In a robot's wrist, a short shaft takes the drive from a mitre gear to a spur gear beside it. Distances are along the shaft, from the point where the mitre gears' axes cross, in mm.
- Mitre gear: module 1, 20 teeth, 5 wide, the middle of its teeth at 8.2 and at a radius of 8.2; Ø8 bore from 7.2, hub ending at 20, Ø3 cross pin at 16.
- Upper bearing: 8 × 22 × 7, from 21 to 28.
- Lower bearing: 12 × 24 × 6, from 46 to 52. It locates the shaft both ways and takes the mitre gear's thrust.
- Keeper: a plate 1.5 thick with a Ø20 hole, from 52 to 53.5, screwed to the housing to hold the lower bearing's outer ring.
- Driven gear: 68 teeth, module 0.8, from 55 to 61, its axis 39.2 away.
- The housing leaves Ø26.6 round the lower end.
- The shaft enters its housing complete with bearings and mitre gear, mitre end first.
- Peak torque 1 N·m, at up to 5,900 rpm, in grease.
- 400 a year, and quiet running matters.

The centre distance fixes the pinion: 2 × 39.2 / 0.8 − 68 = 30 teeth, Ø25.6 over the tips. I make it in one piece with the shaft, which saves a joint and its runout. It is 7 mm wide, so it covers the driven gear's 6 mm with some to spare at the far end.

From the pinion the diameters fall: 15, 12 and 8 mm. Each step is a shoulder for a bearing, and everything slides on from the mitre end, the keeper first: it lies free round the 15 mm collar. A circlip in an 11.5 mm groove traps the lower bearing against its shoulder, so thrust passes both ways.

Torque is slight. At 1 N·m the plain 8 mm end sees 10 MPa in torsion, and the pin carries 1,000 / 8 = 125 N at each side. Bending is more: the mitre teeth push sideways with 1,000 / 8.2 = 122 N, 16.3 mm beyond the middle of the upper bearing, which makes 40 MPa there. At the cross hole, where 18.3 mm³ of section modulus is left, it is 122 × 7.8 / 18.3 = 52 MPa, and about twice that at the hole's edge. Hardened 16MnCr5 bears several times as much, so the cross hole does no harm. Speed asks more: the teeth need a hard face. The shaft is turned from 16MnCr5, hobbed and case-hardened. Hardening warps the teeth a little, which would be heard at their 7.4 m/s, so their flanks are then ground. So are the 8 and 12 mm lengths, from end to end, since the bearings slide along them and the mitre gear sits there.

The model, in CadQuery:

```python
"""Transfer shaft. The mitre gears' axes cross at z = 0 and the shaft lies below, so a distance of 20 is z = -20."""

import math
import cadquery as cq

LEAD = 0.3  # lead-in chamfer


def polar(radius, angle):
    return radius * math.cos(math.radians(angle)), radius * math.sin(math.radians(angle))


class Groove:
    """A groove round a shaft: the diameter of its floor, and its levels."""

    def __init__(self, d, start, end):
        self.d, self.start, self.end = d, start, end


class Gear:
    def __init__(self, module, teeth, start, end, shift=0):
        self.module, self.teeth, self.start, self.end, self.shift = module, teeth, start, end, shift

    @property
    def tip(self):
        return self.module * (self.teeth + 2 + 2 * self.shift)

    @property
    def backlash(self):
        return 0.06 * self.module


class Unit:
    """A bearing or lip seal: bore, outside, width."""

    def __init__(self, bore, d, width):
        self.bore, self.d, self.width = bore, d, width


J6_PINION = Gear(0.8, 30, -62, -55)
BEVEL_PIN = 16
GEAR_ROOM_TOP = -52
LOW_BEARING = Unit(12, 24, 6)
TOP_BEARING = Unit(8, 22, 7)
TOP_BEARING_Z = -28
CLIP_Z = GEAR_ROOM_TOP + LOW_BEARING.width
CLIP_GROOVE = Groove(11.5, CLIP_Z, CLIP_Z + 1.1)  # DIN 471 12 x 1: hands the bevel wheel's thrust to the lower bearing and its keeper
SHOULDER_D = 15
SHAFT_END = -8
WHEEL_PIN_D = 3


def tooth_gaps(gear):
    """The ring that leaves involute teeth, 20 degrees, the first on the x axis."""
    m, alpha = gear.module, math.radians(20)
    pitch = m * gear.teeth / 2
    base, root, tip = pitch * math.cos(alpha), pitch + m * (gear.shift - 1.25), gear.tip / 2
    thick = m * (math.pi / 2 + 2 * gear.shift * math.tan(alpha)) - gear.backlash

    def half(r):
        angle = math.acos(min(base / r, 1))
        return math.degrees(thick / 2 / pitch + math.tan(alpha) - alpha - math.tan(angle) + angle)

    foot, step = root + 0.3 * m, 360 / gear.teeth
    middle = (foot + tip) / 2
    ring = cq.Workplane("XY", origin=(0, 0, gear.start)).circle(tip + 1).moveTo(*polar(foot, -half(foot)))
    for k in range(gear.teeth):
        a = k * step
        ring = (
            ring.threePointArc(polar(middle, a - half(middle)), polar(tip, a - half(tip)))
            .lineTo(*polar(tip, a + half(tip)))
            .threePointArc(polar(middle, a + half(middle)), polar(foot, a + half(foot)))
            .threePointArc(polar(root, a + step / 2), polar(foot, a + step - half(foot)))
        )
    return ring.close().extrude(gear.end - gear.start)


# (diameter, level) up the outside of the shaft
line = [
    (0, J6_PINION.start),
    (J6_PINION.tip - 2 * LEAD, J6_PINION.start),
    (J6_PINION.tip, J6_PINION.start + LEAD),
    (J6_PINION.tip, J6_PINION.end - LEAD),
    (J6_PINION.tip - 2 * LEAD, J6_PINION.end),
    (SHOULDER_D, J6_PINION.end),
    (SHOULDER_D, GEAR_ROOM_TOP - LEAD),
    (SHOULDER_D - 2 * LEAD, GEAR_ROOM_TOP),
    (LOW_BEARING.bore, GEAR_ROOM_TOP),
    (LOW_BEARING.bore, CLIP_GROOVE.start),
    (CLIP_GROOVE.d, CLIP_GROOVE.start),
    (CLIP_GROOVE.d, CLIP_GROOVE.end),
    (LOW_BEARING.bore, CLIP_GROOVE.end),
    (LOW_BEARING.bore, TOP_BEARING_Z - LEAD),
    (LOW_BEARING.bore - 2 * LEAD, TOP_BEARING_Z),
    (TOP_BEARING.bore, TOP_BEARING_Z),
    (TOP_BEARING.bore, SHAFT_END - LEAD),
    (TOP_BEARING.bore - 2 * LEAD, SHAFT_END),
    (0, SHAFT_END),
]

shaft = (
    cq.Workplane("YZ")
    .polyline([(d / 2, level) for d, level in line])
    .close()
    .revolve(360, (0, 0, 0), (0, 1, 0))
)
shaft = shaft.cut(tooth_gaps(J6_PINION))

# Bevel wheel pin
pin_hole = (
    cq.Workplane("XZ", origin=(0, 0, -BEVEL_PIN))
    .circle(WHEEL_PIN_D / 2)
    .extrude(TOP_BEARING.bore, both=True)
)

result = shaft.cut(pin_hole)
```
